The lower end of a refrigerator's drive rod moves in a hole through the bottom of the crankcase. Bush and rod are fitted through this hole, which then has to be closed against helium.

Depths are from the face of the crankcase's 25 mm boss, inward:

- Thread M15x1 from 1.5 to 19.4 mm.
- Counterbore 20.5 mm wide and 1.5 mm deep, for an O-ring 15 x 2.
- The bush's flange begins at 19 mm and must not be touched.
- The rod, 7.93 mm thick, comes down to 2.5 mm at the bottom of each stroke.
- Helium inside at up to 24 bar; room air outside.
- It is opened with a common spanner when the bushes are changed, about every 15,000 hours.
- 400 a year are needed.

This closure has to hold 24 bar and still leave room for the rod, which comes almost down to the boss face. A solid screw would be struck, so the plug is a cup: a 9 mm bore gives the rod about 0.5 mm all round, and its floor lies 4 mm outside the boss face, 6.5 mm below the rod's lowest point.

I turn it from 304L bar, which does not rust where a spanner chips the paint.

The 23 mm head covers the O-ring's counterbore and stays within the boss. It closes metal to metal, so the 2 mm cord is always squeezed to 1.5 mm. The shank ends 18 mm deep, 1 mm short of the bush, so the head seats first.

Gas pushes on 330 mm² with 2.4 MPa, or 792 N. The thinnest ring, at the thread's undercut, is 13.5 mm outside and 9 mm inside: 792 / 79.5 = 10 MPa. A hexagon 18 mm across flats and 6 mm high takes the spanner.

CAD program (build123d, mm):

```python
"""Tail plug, hexagon down: z = 0 is its outer end, and the boss face lies at z = 8."""

from build123d import *

def steps(z, *lands, ends=(0.5, 0.5)):
    """A turned outline [(diameter, z), ...] from z through lands (diameter, up to); ends: chamfers, negative in a bore."""
    line = []
    for d, to in lands:
        line += [(d, z), (d, to)]
        z = to
    (d0, z0), (d1, z1) = line[0], line[-1]
    if ends[0]:
        line[:1] = [(d0 - 2 * ends[0], z0), (d0, z0 + abs(ends[0]))]
    if ends[1]:
        line[-1:] = [(d1, z1 - abs(ends[1])), (d1 - 2 * ends[1], z1)]
    return line


SEAT_DEPTH = 1.5
BOSS_D = 25
BOSS_Z = 8
PLUG_D = 15
PLUG_L = 26
PLUG_HEX = 18
PLUG_HEAD = 6
TAIL_PLUG = (steps(0, (23, BOSS_Z), (PLUG_D - 0.1, BOSS_Z + SEAT_DEPTH), (PLUG_D - 1.5, 11.5), (PLUG_D, PLUG_L), ends=(2.5, 0.8)),
             steps(0, (0, 4), (9, PLUG_L), ends=(0, 0)))


def turned(outside, inside=()):
    inside = inside or [(0, outside[0][1]), (0, outside[-1][1])]
    with BuildPart() as part:
        with BuildSketch(Plane.XZ):
            Polygon(*[(d / 2, z) for d, z in outside + inside[::-1]], align=None)
        revolve(axis=Axis.Z)
    return part.part


with BuildPart() as part:
    add(turned(*TAIL_PLUG))
    with BuildSketch():
        Circle(BOSS_D / 2)
        RegularPolygon(PLUG_HEX / 2, 6, major_radius=False, mode=Mode.SUBTRACT)
    extrude(amount=PLUG_HEAD, mode=Mode.SUBTRACT)

result = part.part
```
